A robot's forearm carries the air valves for its grab on one side; this part holds them there. Positions x/y in mm, in the plane of the arm's two mounting bosses.
- Bosses, with flat faces 34 across: M8 threads at −110/−45 and 110/−45. The arm's curved wall lies at least 10 mm behind this plane.
- Valve terminal, 1.1 kg, foot 140 × 76, centred at −45/35: four M5 screws at ±62/±28 from its centre.
- Filter regulator, 0.45 kg, foot 72 × 32, centred at 75/10: two M5 screws at ±29/0 from its centre.
- The feet are 10 thick, and their screws are 16 long. Nobody can reach behind to hold a nut.
- Allow for jolts of 5 g.
- Wet dust, and hands near the edges. 100 a year.

Both units sit on one side of the line through the bosses. At 5 g their 1.55 kg push with 76 N about 73 mm away, which is 5.5 N m. This passes only through the two bosses, and the left one, nearer to the units' common centre, takes 55% of it, or 3.0 N m. Across the 32 mm of that boss's face that the plate covers, less the 9 mm hole, a flat 5 mm plate of S235 bends with 32 MPa, about a seventh of its yield strength, so it needs no folds or ribs.

- The thickness follows from the threads: 5 mm gives the M5 screws six turns, and no nuts are needed behind. The screw tips stand 1 mm out at the back, well clear of the arm.
- The outline encloses both feet and the bosses, but for 2 mm of the left one's rim; one corner, which holds nothing, is cut off.
- Two 9 mm holes take the M8 screws.
- It is cut on the laser, drilled and tapped, then tumbled, which takes the sharpness off every edge at once. Last it is zinc-plated, against rust in the wet dust. The corners have 8 mm radii.

The model, in build123d:

```python
"""Valve bracket."""

from collections import namedtuple
from build123d import *

CUT = Mode.SUBTRACT
Holes = namedtuple("Holes", "face spots d depth kind seat pitch", defaults=("plain", None, None))


def facing(way, x=0, y=0, z=0):
    """The plane through a point with its normal along an axis, such as "-y"."""
    normal = [(1 if way[0] == "+" else -1) * (axis == way[1]) for axis in "xyz"]
    return Plane(origin=(x, y, z), x_dir=(0, 1, 0) if way[1] == "x" else (1, 0, 0), z_dir=normal)


def corners(x, y):
    return [(x, y), (-x, y), (-x, -y), (x, -y)]


def outline(*points):
    """A sketch through (x, y) or (x, y, corner radius)."""
    with BuildSketch() as sketch:
        with BuildLine():
            Polyline(*[p[:2] for p in points], close=True)
        make_face()
        for x, y, radius in [p for p in points if len(p) == 3]:
            fillet(sketch.vertices().sort_by_distance((x, y, 0))[0], radius)
    return sketch.sketch


def slab(sketch, z0, z1, at=Plane.XY, mode=Mode.ADD):
    return extrude(at.offset(z0) * sketch, amount=z1 - z0, dir=at.z_dir, mode=mode)


def rod(d, z0, z1, at=Plane.XY, mode=Mode.ADD, spots=((0, 0),)):
    with Locations(*[at.location * Pos(x, y, (z0 + z1) / 2) for x, y in spots]):
        Cylinder(d / 2, abs(z1 - z0), mode=mode)


VALVE_BOLTS = [(-110, -45), (110, -45)]


def plate(sketch, thickness, *holes, windows=()):
    with BuildPart() as part:
        slab(sketch, 0, thickness)
        for window in windows:
            slab(window, 0, thickness, mode=CUT)
        for d, spots in holes:
            rod(d, 0, thickness, mode=CUT, spots=spots)
    return part.part


VALVE_AT, REGULATOR_AT, BRACKET_T = (-45, 35), (75, 10), 5
VALVE_SCREWS, REGULATOR_SCREWS = corners(62, 28), [(-29, 0), (29, 0)]
BRACKET_HOLES = {"units": Holes(facing("+z", z=BRACKET_T), [(x + at[0], y + at[1]) for at, spots in ((VALVE_AT, VALVE_SCREWS), (REGULATOR_AT, REGULATOR_SCREWS)) for x, y in spots],
                                5, BRACKET_T, "through")}

result = plate(outline((-125, -62, 8), (135, -62, 8), (135, 50, 8), (60, 85, 8), (-125, 85, 8)), BRACKET_T, (9, VALVE_BOLTS), (5, BRACKET_HOLES['units'].spots))
```
